- This is the fixed inner length of a drone's side arm, between the centre frame and a folding joint. Positions are from its inner end.
- Frame clamp: 35.1 mm bore before pinching, gripping from 0 to 51 mm. An M4 key screw enters from below at 17.5 mm.
- Folding joint: 35.25 mm socket, in which the tube is bonded, from 151 mm to its seat at 193 mm, with a vertical M4 cross bolt at 174 mm.
- A sleeved cable 11 mm thick runs through it, beside the bolt. A bung with a 32.9 mm body closes the inner end.
- Worst load: 170 N upward, 641 mm from the inner end.
- Outdoors, with chemical spray.
- 400 a year.

Bending at the clamp's mouth decides the section: 170 N × 590 mm = 100 N m. Drawn 7075-T6 tube, 35 mm outside with a 1 mm wall, has a modulus of 883 mm³ and sees 114 MPa, against a yield of about 500. The 33 mm bore takes the bung and leaves the cable room beside the bolt.

The tube is sawn to 193 mm and cross-drilled in a jig, with 4.5 mm holes at 17.5 and 174 mm. Both go straight through top and bottom, where bending is highest, so I check the outer one. There the moment is 79 N m and the holes cut the modulus to 734 mm³, which gives 108 MPa before any local peak. The socket also backs the tube up at that point.

Anodising protects it from spray.

The model, in build123d:

```python
"""Side inner tube; z runs outward from its inner end, and x is the vertical on the drone."""

import math
from build123d import *

def cos(degrees):
    return math.cos(math.radians(degrees))


CLEAR = {3: 3.4, 4: 4.5, 5: 5.5, 6: 6.6}
ARM_Z, GAP = 415, 50
PLATE_T = 1.5
LOW_Z = ARM_Z - GAP / 2 - PLATE_T
CLAMP_L = 54
CLAMP_LIP = 1.5
RIB_SCREWS = 4
RIB_PITCH = 13
SPACER_D = 8
SPACER_BORE = 6
ARM_D = 35
ARM_WALL = 1
INNER_L = (193, 180)
THIN_WALL = 0.8  # of the outer arm tubes, legs, rails and booms
SIDE_FOLD, SIDE_TIP, SLANT_FOLD, SLANT_TIP = 350, 785, 445, 805
BASE_SEAT = -33
BASE_BOLT = -52
TONGUE_SEAT = 60
LOCK_PITCH = 2
LOCK_TURNS = 9
SLEEVE_END = 72
TONGUE_BOLT = SLEEVE_END + LOCK_TURNS * LOCK_PITCH + 3.5  # the outer arm tube's cross bolt; cross bolts back up the bonds in shear, and are only drawn snug
BUNG_WALL = 1.5
TUBE_D = 20
TUBE_WALL = 1
SKID_L = 600
LEG_Y = 95
LEG_LEAN = 20
FOAM_D = 35
FOAM_L = 165
SKID_Z = FOAM_D / 2
LEG_S = (LOW_Z - SKID_Z) / cos(LEG_LEAN)
LEG_FOOT, RAIL_S, COLLAR_S = 11, 162, 127
TEE_BOLT = 40
SHOE_SEAT = 8
SHOE_BOLT = 27
COLLAR_T = 12
HUB_T = 24
HUB_SEAT = 13
HUB_BOLT = 24
HUB_SPACER = (22, 0.9)  # diameter and wall of a spacer in the landing gear
BOOM_RISE = 9
PIVOT_U = 150
BOOM_END = 680
NOZZLE_U, NOZZLE_PITCH, NOZZLES_A_SIDE = 250, 206, 3
SADDLE_Y = 46
KNUCKLE_SEAT = 43
FEED_X = 5.5
FEED_PORT = 3.2
MIN = (Align.CENTER, Align.CENTER, Align.MIN)
ALONG_X = Rot(0, 90, 0)
SLANTED = [k % 3 != 0 for k in range(6)]
TIP_X = [SLANT_TIP - SLANT_FOLD if s else SIDE_TIP - SIDE_FOLD for s in SLANTED]
RIB_X = [RIB_PITCH * (n - (RIB_SCREWS - 1) / 2) for n in range(RIB_SCREWS)]
CLAMP_REACH = CLAMP_L / 2 - CLAMP_LIP - BUNG_WALL  # from a tube's end to the middle of its clamp
KEY_X = RIB_X[1]  # the rib screw here is longer: its tip keys the tube, along the arm and about it
NOZZLE_X = [NOZZLE_U - PIVOT_U + k * NOZZLE_PITCH for k in range(NOZZLES_A_SIDE)]


def tube(d, wall, length, holes=(), ports=(), turn=0):
    """From z = 0 up; bolt holes go right through along x, ports only through the wall, turned so far from +x."""
    with BuildPart() as pipe:
        with BuildSketch():
            Circle(d / 2)
            Circle(d / 2 - wall, mode=Mode.SUBTRACT)
        extrude(amount=length)
        for z in holes:
            with Locations(Pos(0, 0, z) * ALONG_X):
                Hole(CLEAR[4] / 2)
        for z in ports:
            with Locations(Pos(0, 0, z) * Rot(0, 0, turn) * ALONG_X):
                Cylinder(FEED_PORT / 2, d, align=MIN, mode=Mode.SUBTRACT)
    return pipe.part


RAIL_L = 2 * (LEG_Y - HUB_SEAT) - 1
TUBES = {  # diameter, wall, length, bolt holes, ports and their turn
    "spacer": (SPACER_D, (SPACER_D - SPACER_BORE) / 2, GAP),
    "rail_spacer": (*HUB_SPACER, RAIL_S - COLLAR_S - (HUB_T + COLLAR_T) / 2),
    **{name: (ARM_D, ARM_WALL, length, [CLAMP_REACH + KEY_X, length + BASE_BOLT - BASE_SEAT]) for name, length in zip(("side_inner_tube", "inner_tube"), INNER_L)},
    "side_tube": (ARM_D, THIN_WALL, TIP_X[0] - BUNG_WALL - TONGUE_SEAT, [TONGUE_BOLT - TONGUE_SEAT]),
    "slant_tube": (ARM_D, THIN_WALL, TIP_X[1] - BUNG_WALL - TONGUE_SEAT, [TONGUE_BOLT - TONGUE_SEAT]),
    "leg": (TUBE_D, THIN_WALL, LEG_S - SHOE_SEAT - LEG_FOOT, [TEE_BOLT - LEG_FOOT, LEG_S - SHOE_BOLT - LEG_FOOT]),
    "skid": (TUBE_D, TUBE_WALL, SKID_L, [SKID_L / 2 - LEG_Y, SKID_L / 2 + LEG_Y]),
    "rail": (TUBE_D, THIN_WALL, RAIL_L, *[[RAIL_L / 2 - y, RAIL_L / 2 + y] for y in (LEG_Y - HUB_BOLT, SADDLE_Y)], 90 + LEG_LEAN - BOOM_RISE),
    "boom": (TUBE_D, THIN_WALL, BOOM_END - PIVOT_U - KNUCKLE_SEAT, [], [x + FEED_X - KNUCKLE_SEAT for x in NOZZLE_X]),
    "skid_sleeve": (FOAM_D, (FOAM_D - TUBE_D) / 2 + 0.25, FOAM_L),
}

result = tube(*TUBES['side_inner_tube'])
```
